Steel sole plates under a worker's boots carry a worn lifting frame and its load to the floor. Bare steel slips and rings, so each plate needs a ground surface.

- Plate outline, left foot, x outward and y rearward from the boot's centre: (−61, −22), (98, −22), (98, 42), (51, 42), (39, 16), (−61, 16) mm. In that order, its corners have radii of 3, 8, 4, 6, 10 and 3 mm. The right plate is its mirror image.
- Two screw heads, 9.5 mm wide and 2.75 mm high, stand below the plate at x = 83.25, y = ±11. They must not touch the floor.
- Up to 1.8 kN on one foot, wearer included.
- Wet, oily and dusty concrete and steel floors.
- Worn ones are replaced by the user's fitters.
- 200 a year, left and right together.

Screw heads set the thickness: they stand 2.75 mm proud, so 3 mm of rubber would just keep them off the floor. That would leave only 0.25 mm for wear before they touch, and 3 mm sheet can come 0.3 mm thin. The steel heads might thus meet the floor from new, and soon would on concrete, where they can slip. So the tread is 5 mm thick: that leaves 2.25 mm for wear, and raises the sole by 2 mm, boot and frame alike.

The material is NBR, since the floors are oily. The outline matches the plate, with rounded corners, so no steel edge is left bare and no rubber lip sticks out to trip on. Over the 6,000 mm² or so between its slots the 1.8 kN press with 0.3 MPa, which is mild for rubber.

NBR withstands oil, but doesn't grip through a film of it. From under a smooth tread, water and oil couldn't escape and a loaded worker might slip. So it has slots 3 mm wide, cut right through the sheet every 12 mm: from the front edge in to y = −8 mm, and from the rear edge in to y = 2 mm. The two behind the screws stop at y = 20 mm, clear of the holes, so that the wide part drains too. In front of the screws there are none, since at that spacing they would run into the holes: about 30 × 40 mm around the screws stays smooth, and grips less when wet. The 10 mm strip between front and rear slots holds the piece together, and their inner ends are rounded so that the rubber doesn't tear there. The slots leave both faces alike, and bare the plate's edge only in 3 mm gaps, a tread's thickness off the floor.

Two 11 mm holes clear the heads by 0.75 mm all round, so the screws can be turned with the tread in place. Both faces are alike: turned over, the same piece fits the other foot, and one spare serves both. It is cut flat from sheet and bonded on.

The model, in build123d:

```python
"""Tread."""

from math import radians, sin, tan
from build123d import *

LEG_X = 236
ANKLE_WEB = 3.5
CLEVIS_SCREW = 11
FOOT_X = 151
TREAD_T = 5  # 2.75 for the screw heads, the rest for wear
HOOP_R = 55
CLEVIS_X = LEG_X - ANKLE_WEB / 2 - FOOT_X


def about_x(*half):
    return [*half, *((c[0], -c[1], *c[2:]) for c in reversed(half))]


def rectangle(x0, x1, y0, y1, *radius):
    return [(x0, y0, *radius), (x1, y0, *radius), (x1, y1, *radius), (x0, y1, *radius)]


def course(corners, closed=False):
    """Lines and arcs through corners (x, y) or (x, y, radius)."""
    points, spans, edges = [Vector(*c[:2]) for c in corners], [], []
    for k, (p, corner) in enumerate(zip(points, corners)):
        if len(corner) == 2:
            spans.append([p])
            continue
        a, b = (points[k - 1] - p).normalized(), (points[(k + 1) % len(points)] - p).normalized()
        r, half = corner[2], radians(a.get_angle(b)) / 2
        spans.append([p + a * (r / tan(half)), p + (a + b).normalized() * (r / sin(half) - r), p + b * (r / tan(half))])
    for span, following in zip(spans, spans[1:] + spans[:closed]):
        if len(span) == 3:
            edges.append(Edge.make_three_point_arc(*span))
        if (following[0] - span[-1]).length > 1e-5:
            edges.append(Edge.make_line(span[-1], following[0]))
    return edges


def outline(corners, on=Plane.XY):
    with BuildSketch(on) as sketch:
        make_face(course(corners, closed=True))
    return sketch.sketch


def slab(corners, z0, z1, mode=Mode.ADD, on=Plane.XY):
    """Extrudes an outline between two levels of a plane."""
    extrude(outline(corners, on.offset(z0)), z1 - z0, dir=on.z_dir, mode=mode)


def pierce(d, *points):
    with Locations(*points):
        Hole(d / 2)


SOLE = [(-HOOP_R - 6, -22, 3), (CLEVIS_X + 15, -22, 8), (CLEVIS_X + 15, 42, 4), (HOOP_R - 4, 42, 6), (HOOP_R - 16, 16, 10), (-HOOP_R - 6, 16, 3)]

# Slots that let water and oil out: x and both ends, the outer one beyond the edge. The last two stop short of the screw holes
DRAIN_W = 3
DRAINS = [(x, *ends) for x in range(-54, 67, 12) for ends in ((-30, -8), (2, 50))] + [(x, 20, 50) for x in (78, 90)]

with BuildPart() as tread:
    slab(SOLE, -TREAD_T / 2, TREAD_T / 2)
    pierce(11, *about_x((CLEVIS_X, CLEVIS_SCREW)))  # room for the screw heads
    for x, y0, y1 in DRAINS:
        slab(rectangle(x - DRAIN_W / 2, x + DRAIN_W / 2, y0, y1, 1.4), -TREAD_T / 2, TREAD_T / 2, Mode.SUBTRACT)

result = tread.part
```
